A laser scanner of 1.1 kg hangs between two brackets ahead of a field robot and tilts by hand; this is the left bracket. The datum is the tilt axis at the outer face of the scanner's lever, x outward, y rearward. A shoulder screw, 6 mm thick with a 10 mm shoulder, is screwed into the lever and turns in the bracket. The bracket is fixed to an upright of 20 mm slotted profile, whose front face is at y = 106 and whose slot runs at x = 11, by M4 screws and slot nuts. A separate link that clamps the tilt begins 59 mm above the axis. Jolts reach 5 g, so this side carries 27 N. Sun and rain reach it. One is needed a year.

The load is small but its lever is long: 27 N x 106 mm = 2.9 N m at the upright. Two M4 screws 86 mm apart turn that into a pull of 33 N, so a tall foot matters more than a strong material. PETG stands weather well enough, and printing one piece needs no tool.

The inner face is flat, and the part is printed lying on it. The foot and the pivot's boss then grow upward, and the layers lie in the plane of the bending load.

- The web is 5.8 mm thick and widens from the pivot to a foot 104 mm high and 6 mm thick.
- The boss is 9.6 mm long on the 10 mm shoulder, so the screw can be tight while the scanner still tilts. The bore is 6.25 mm.
- A 27 mm hole, a slot and a shallow triangular recess save material in the web.
- The foot has five holes; the outer two carry the load.

The model, in CadQuery:

```python
"""Left cheek. The origin lies on the tilt axis in the scanner's middle, so the lever's outer face, the brief's datum, is at x = 59."""

import cadquery as cq

CLEAR = {3: 3.4, 4: 4.5, 5: 5.5, 6: 6.6, 8: 9.0}
PIVOT_D = 6
SCANNER_PIVOT_L = 10
PROFILE = 20
UPRIGHT_X = 70
UPRIGHT_Y = 352
NOSE_IN = UPRIGHT_X + PROFILE / 2
SCANNER_PIVOT = cq.Vector(0, -468, 247)
SCANNER_W = 102
LEVER_T = 8
CHEEK_T = 6
CHEEK_X = SCANNER_W / 2 + LEVER_T
CHEEK_BACK = -UPRIGHT_Y - PROFILE / 2 - SCANNER_PIVOT.y
CHEEK_HALF = 52
CHEEK_SCREW = 43


def prism(points, start, end):
    """An outline through (y, z) or (y, z, corner radius), extruded along x."""
    body = cq.Workplane("YZ", origin=(start, 0, 0)).polyline([p[:2] for p in points]).close().extrude(end - start)
    for y, z, radius in (p for p in points if len(p) == 3):
        corner = cq.selectors.NearestToPointSelector(((start + end) / 2, y, z))
        body = body.edges("|X").edges(corner).fillet(radius)
    return body


def make_left_cheek():
    start, back = CHEEK_X + 0.2, CHEEK_BACK
    outer = CHEEK_X + CHEEK_T

    cheek = prism([(back, -CHEEK_HALF), (back, CHEEK_HALF), (24, 32, 30), (-4, 0, 5), (14, -17, 20)], start, outer)
    pivot_bar = (
        cq.Workplane("YZ", origin=(start, 1, 0))
        .slot2D(10 + 18, 18)
        .extrude(CHEEK_X + SCANNER_PIVOT_L - 0.2 - start)
    )
    flange = cq.Workplane("XY", origin=(start, back - 6, -CHEEK_HALF)).box(
        NOSE_IN - start, 6, 2 * CHEEK_HALF, centered=False
    )
    cheek = cheek.union(pivot_bar).union(flange)

    cheek = cheek.cut(cq.Workplane("YZ", origin=(CHEEK_X, 29, 6)).circle(27 / 2).extrude(CHEEK_T))
    cheek = cheek.cut(
        cq.Workplane("YZ", origin=(CHEEK_X, 0, 0)).circle((PIVOT_D + 0.25) / 2).extrude(SCANNER_PIVOT_L)
    )
    window = (
        cq.Workplane("YZ", origin=(start, back - 15.5, 2))
        .rect(13, 66)
        .extrude(outer - start)
        .edges("|X")
        .fillet(5)
    )
    pocket = prism([(back - 27, -30, 2), (back - 27, 36, 2), (back - 60, 4, 2)], CHEEK_X + CHEEK_T / 2, outer)
    screws = (
        cq.Workplane("XZ", origin=(UPRIGHT_X, back, 0))
        .pushPoints([(0, z) for z in (-CHEEK_SCREW, -15, 0, 15, CHEEK_SCREW)])
        .circle(CLEAR[4] / 2)
        .extrude(6)
    )
    return cheek.cut(window).cut(pocket).cut(screws)


result = make_left_cheek()
```
